The front ball bearing of a servo motor, 52 mm outside, sits in an aluminium bore that loosens when warm, and its outer ring must neither turn nor move under 250 N along the shaft. This piece holds it from behind: with the ring's rear face as datum, the aluminium hub lies 0.3 mm in front and has M3 threads on a 31.5 mm radius at 90, 210 and 330°, and the ring's flat face runs from 22 to 26 mm radius. A 36 mm shaft seat turns through the middle and carries a 43 mm ring from 3 mm behind the datum, magnets sweep past at 5 mm, and the winding's insulator begins at 37.4 mm radius. Yearly need: 30,000.

A flat ring is enough, since the bearing stands 0.3 mm proud of the hub and the screws pull the ring down on it. Three M3 screws at 0.7 N m pull with 3 × 0.7 / (0.2 × 0.003) = 3.5 kN in all. Even if half of that goes into the hub, the 250 N is covered seven times.

S355, 3 mm thick, is blanked in a compound die and then drilled and countersunk; zinc protects it. The 45 mm bore covers the bearing's outer ring from 22.5 mm radius outward and clears the turning 43 mm ring by 1 mm. At 72 mm outside there is metal all round the screws, and 1.4 mm is left to the insulator.

The countersinks, 6.72 mm across, sink the screw heads flush. Nothing then stands into the 2 mm that remain to the magnets.

CAD program (OpenSCAD, mm):

```openscad
// Bearing retainer.

$fn = 192;

CLEARANCE = 3.4;  // M3
RETAINER_T = 3;
RETAINER_D = 72;
RETAINER_BORE = 45;
RETAINER_PCR = 31.5;
RETAINER_ANGLES = [90, 210, 330];
COUNTERSINK_D = 6.72;
eps = 0.01;

module tube(outside, bore, length) {
    linear_extrude(length)
        difference() {
            circle(d = outside);
            circle(d = bore);
        }
}

// A through hole with a 90 degree countersink, from a face at z = 0 down.
module countersunk_hole(d, sink_d, depth) {
    rotate_extrude()
        polygon([
            [0, -depth - eps],
            [d / 2, -depth - eps],
            [d / 2, -(sink_d - d) / 2],
            [sink_d / 2 + eps, eps],
            [0, eps]
        ]);
}

difference() {
    tube(RETAINER_D, RETAINER_BORE, RETAINER_T);
    for (angle = RETAINER_ANGLES)
        rotate([0, 0, angle])
            translate([RETAINER_PCR, 0, RETAINER_T])
                countersunk_hole(CLEARANCE, COUNTERSINK_D, RETAINER_T);
}
```
